Every closing and opening of this 250 A motor contactor happens on its tips. Each pole has two breaks in series, and each break has one tip on a fixed copper bar and one on the moving copper bridge.

Distances are from the pole's centre. Bar and bridge are both 16 mm wide. The bar starts at 9.5 mm, and the bridge is flat up to 22 mm. A steel arc runner stands on the bar from 22.4 mm.

With the contactor open, the copper faces are 10 mm apart, and 6 mm of air must remain between the tips. Closed, a spring presses each pair with 17.5 N. The drive travels 3 mm beyond first touch, to make up for wear.

The tips draw an arc at each opening and mustn't weld in normal duty. With twelve in a contactor, that makes 360,000 a year.

Plain silver conducts best but welds easily under an arc. Tin oxide grains in the silver resist that, and they can't be melted in evenly, so the tip is pressed and sintered from powder. The tip is brazed on, and braze doesn't wet the oxide well, so the back takes a thin layer of fine silver.

One flat block serves all twelve places. It is 2 mm thick, because two tips and the 6 mm gap fill the 10 mm between the copper faces. The thickness also suits the wear travel: after 2.5 mm of wear on a pair the bridge comes down on the arc runner, which is 1.5 mm high, and 1.5 mm of the pair's 4 mm is still left. With even wear the copper is never reached.

At 14 x 12 mm the tip leaves 1 mm of copper on each side for the braze. It fits between the bar's end and the arc runner. The corners have a 1.5 mm radius, and the touching face a 0.4 mm chamfer.

CAD program (OpenSCAD, mm):

```openscad
// Contact tip.

$fn = 96;

TIP = [14, 12, 2];
RADIUS = 1.5;
CHAMFER = 0.4;

// Rounded plate on z = 0, chamfered around its top.
// The origin is the middle of the brazed back, 16 mm from the pole's centre; x runs across the bar.
module tip() {
    hull()
        for (x = [-1, 1], y = [-1, 1])
            translate([x * (TIP[0] / 2 - RADIUS), y * (TIP[1] / 2 - RADIUS), 0]) {
                cylinder(r = RADIUS, h = TIP[2] - CHAMFER);
                cylinder(r = RADIUS - CHAMFER, h = TIP[2]);
            }
}

tip();
```
